- Carries one end of a swinging handle in a slot of a pool robot's shell. The handle turns by 179 degrees and also slides along the slot.
- Datum: the pivot's axis, at the face of a 10 mm steel washer inside the shell. z runs outward.
- Pivot: a steel sleeve 8 mm across runs through.
- Handle arm: its seat faces the washer at z = 14.0, in a recess 13.1 mm across and 1.2 mm deep.
- Shell: ASA. The wall lies at about z = 3.8 to 6.4 and leans inward by 5 degrees toward its top. Its slot is 13.4 mm high.
- The handle can stand up to 8 degrees askew in plan, which makes about 9 degrees to the leaning wall, and must not pull out of the slot.
- Load: 200 N across the axis, if one side takes the whole lift.
- Water with sand and chlorine, no grease. 40,000 a year.

Two motions meet here, turning on steel and sliding on plastic, both without grease. Acetal suits both, and a plain turned shape moulds without slides.

The body is a bush 13.7 mm long, which leaves 0.3 mm of end play between washer and arm. Its bore is 8.24 mm at the washer and widens slightly outward. Outside it measures 12.8 to 13 mm, so it runs in the slot with about half a millimetre of play and some room for sand.

A flange of 22 mm stays inside the shell and keeps the handle from pulling out. Its face toward the wall is a flat cone of 11 degrees. With the handle 8 degrees askew, and so about 9 degrees to the leaning wall, the flange's rim still doesn't dig into the wall.

At 200 N the sleeve presses on it with about 2 MPa. The slot's edge is straight and the bush round, so these two touch only along a narrow strip. With moduli of 2700 MPa for acetal and 2200 MPa for ASA, and a Poisson's ratio of 0.35, their joint modulus is 1 / (0.88 / 2700 + 0.88 / 2200) = 1380 MPa, and the pressure peaks at √(200 x 1380 / (π x 2.6 x 6.45)) = 72 MPa. Acetal bears that. The shell's ASA begins to yield at about 1.67 x 45 = 75 MPa, so it has almost nothing to spare, and a lift by one side alone may mark the slot's edge. When both sides share the lift, the peak is 51 MPa.

The part in FreeCAD (millimetres):

```python
"""Slider. Turns on a spacer. Its flange is a flat cone, so that the handle can stand askew."""

import math
import FreeCAD as App
import Part
from FreeCAD import Vector

DRAFT = 1.0
LEAST_DRAFT = 0.6  # the bore
SLIDER_D = 12.8
SLIDER_FLANGE = 22
SPACER_D = 8
SLIDER_L = 13.7


def lean(height, degrees=DRAFT):
    return abs(height) * math.tan(math.radians(degrees))


def turned(points):
    """An outline of (radius, z) turned about z."""
    corners = [Vector(x, 0, z) for x, z in points]
    outline = Part.makePolygon(corners + corners[:1])
    return Part.Face(outline).revolve(Vector(0, 0, 0), Vector(0, 0, 1), 360)


r, bore, top = SLIDER_D / 2, SPACER_D / 2 + 0.12, SLIDER_L

result = turned([(bore, 0), (SLIDER_FLANGE / 2, 0), (SLIDER_FLANGE / 2, 1.85), (r + 0.1, 2.75), (r - 0.02, top - 0.4), (r - 0.4, top), (bore + lean(top, LEAST_DRAFT), top)])
Part.show(result)
```
